Closes the battery space at the back of a floor-cleaning machine. Heights are from the floor, widths from the centreline.
- Opening in the frame's flat rear face: 410 mm wide, from 166 to 500 mm high.
- Frame threads: M6 at ±200 mm, at heights 156 and 510.
- Free face around it: from 146 to 522 high; ±228 mm wide below 245 and ±264 mm above.
- A folding panel, 422 mm wide, rests against the door up to height 426. Its 4 mm pad covers ±190 mm. Outside the pad nothing may stand more than 3.5 mm proud.
- Two 25 mm magnets in the pad, at ±100 mm and height 392, must hold on the door with about 55 N each.
- Warm air has to leave the battery space while the panel is folded.
- The battery's top is at height 446. Its sealed, touch-proof plugs stand on it up to 479, about 40 mm inside the door.
- Splashed with water; opened for battery changes with hand tools.
- 300 a year.

The magnets settle the material: the door itself has to attract them, so aluminium or plastic would need extra steel plates. I take 3 mm S235, laser-cut flat and powder-coated.

At 440 × 374 mm it overlaps the opening by 15 mm at each side and 20 mm above and below, and it stays inside the free face. Four 7 mm holes give the M6 screws half a millimetre of play all round. Button heads are 3.3 mm high, so the folded panel clears them by 0.7 mm.

Five slots of 50 × 8 mm let the air out. They lie at height 468, above the folded panel's edge at 426, so they stay open. Spray can enter there and wet the battery's top and its plugs, which stand right behind the row. I accept that because the plugs are sealed. The corners have an 8 mm radius. There are no bends, so the door is finished after cutting and coating.

CAD program (build123d, mm):

```python
"""Battery door."""

from build123d import *

def grid(dx, dy, about=(0, 0)):
    return [(about[0] + i * dx / 2, about[1] + j * dy / 2) for i in (-1, 1) for j in (-1, 1)]


DOOR_SIZE = (440, 374)
DOOR_Z = 333
DOOR_T = 3
DOOR_SCREWS = grid(400, 354, (0, DOOR_Z))


def pierce(points, d):
    """Holes in the sketch that is being drawn."""
    with Locations(*points):
        Circle(d / 2, mode=Mode.SUBTRACT)


with BuildPart() as door:
    with BuildSketch():
        with Locations((0, DOOR_Z)):
            RectangleRounded(*DOOR_SIZE, 8)
        pierce(DOOR_SCREWS, 7)
        with Locations((0, DOOR_Z + 135)), GridLocations(70, 0, 5, 1):
            SlotOverall(50, 8, mode=Mode.SUBTRACT)
    extrude(amount=DOOR_T)

result = door.part
```
